Drive shaft for a robot's track: chain sprocket at one end, wheel hub at the other. Zero is the sprocket's inboard face.

Along the axis: sprocket 0 to 25, loose sleeve 25 to 51.5, ball bearings 25 × 52 × 15 at 51.5 to 66.5 and 89.5 to 104.5, wheel hub 104.5 to 140.5. Sprocket and hub are aluminium, bored 25, each with a keyway 8 wide and 3.3 deep, and both must be clamped endwise without play.

It carries 35 N m, 60 at the peak. The chain pulls up to 1 kN at 21.4. A landing puts an estimated 4.5 kN on the wheel at 120.5. The outer end sees water and grit. Make two a year; the fitter has to be able to pull the sprocket in the field.

The landing sizes it. The wheel's load acts 23.5 outside the outer bearing's middle, so the moment is 4,500 × 23.5 = 106 N m. On a diameter of 25 that is 69 MPa, comfortable for C45, which is turned and blackened.

Between the bearings the shaft swells to 31, and these two shoulders set them apart. The bearing seats are 25 js6. The keyed ends are 24.97, so sprocket and hub slide on and off by hand.

Each end is 0.5 short of the piece it carries and is tapped M8. A washer and screw therefore clamp the sprocket, sleeve and bearing, or the hub, and never bottom on the shaft.

The keys are 8 × 7, 22 long in the sprocket and 25 in the hub. At 60 N m the shorter one presses on its keyway with 4,800/(3 × 14) = 114 MPa, which asks for a hard alloy in the sprocket.

CAD program (build123d, mm):

```python
"""Rear shaft. z runs outward from the robot's middle; the sprocket's inboard face, the brief's zero, is at z = 75.5."""

from functools import cache
from build123d import *

KEYS = {10: (3, 3, 1.8, 1.4), 12: (4, 4, 2.5, 1.8), 14: (5, 5, 3, 2.3), 18: (6, 6, 3.5, 2.8), 25: (8, 7, 4, 3.3)}  # DIN 6885 by shaft: width, height, depth in shaft and in hub
B6205 = (25, 52, 15)
SLIP = 0.03
PLATE = 10
SPROCKET_X = 75.5
SPROCKET_L = 25
HULL_IN = 115
HULL_OUT = HULL_IN + PLATE
DEEP_TAP = 21
SHAFT_END_D = 25
HOUSING_L = 55
REAR_BEARINGS_X = (HULL_OUT + 2, HULL_OUT + HOUSING_L - B6205[2])
REAR_HUB_X = HULL_OUT + HOUSING_L
REAR_WEB_X = 206
DOWN = (Align.CENTER, Align.CENTER, Align.MAX)
CUT = Mode.SUBTRACT


def above(points, z):
    """Mouths of holes, or seats of screws, that face up."""
    return [Pos(x, y, z) for x, y, *_ in points]


def below(points, z=0):
    return [Pos(x, y, z) * Rot(180, 0, 0) for x, y in points]


def drill(places, d, depth):
    with Locations(*places):
        Cylinder(d / 2, depth, align=DOWN, mode=CUT)


def key_shape(d, length, middle):
    """The underside of a key in a shaft of d, toward +x."""
    with BuildSketch(Plane((d / 2 - KEYS[d][2], 0, middle), x_dir=(0, 0, 1), z_dir=(1, 0, 0)), mode=Mode.PRIVATE) as shape:
        SlotOverall(length, KEYS[d][0])
    return shape.sketch


def section(outside, inside=(), start=0, edge=0.5):
    """Half the section of a turned piece from its steps (diameter, where it ends), outer corners chamfered."""
    def steps(rows):
        ends = [start, *(z for _, z in rows)]
        return [Vector(d / 2, 0, z) for k, (d, _) in enumerate(rows) for z in ends[k:k + 2]]
    sharp, points = steps(outside) + steps(inside or [(0, outside[-1][1])])[::-1], []
    for before, here, after in zip(sharp[-1:] + sharp, sharp, sharp[1:] + sharp[:1]):
        a, b = before - here, after - here
        size = min(edge, 0.4 * a.length, 0.4 * b.length)
        points += [here + a.normalized() * size, here + b.normalized() * size] if here.X and a.cross(b).Y > 0 and size > 0.25 else [here]
    return Face(Wire.make_polygon(points))


SPROCKET_KEY = (22, SPROCKET_X + SPROCKET_L / 2)  # length and middle
REAR_END = REAR_WEB_X + PLATE
REAR_KEY = (25, (REAR_HUB_X + REAR_END) / 2)


@cache
def make_rear_shaft():
    start, end = SPROCKET_X + 0.5, REAR_END - 0.5
    with BuildPart() as shaft:
        revolve(section([(SHAFT_END_D - SLIP, REAR_BEARINGS_X[0]), (SHAFT_END_D, REAR_BEARINGS_X[0] + B6205[2]), (31, REAR_BEARINGS_X[1]), (SHAFT_END_D, REAR_HUB_X), (SHAFT_END_D - SLIP, end)], (), start), Axis.Z)
        for key in (SPROCKET_KEY, REAR_KEY):
            extrude(key_shape(SHAFT_END_D, *key), PLATE, mode=CUT)
        drill(below([(0, 0)], start) + above([(0, 0)], end), 8, DEEP_TAP)
    return shaft.part


result = make_rear_shaft()
```
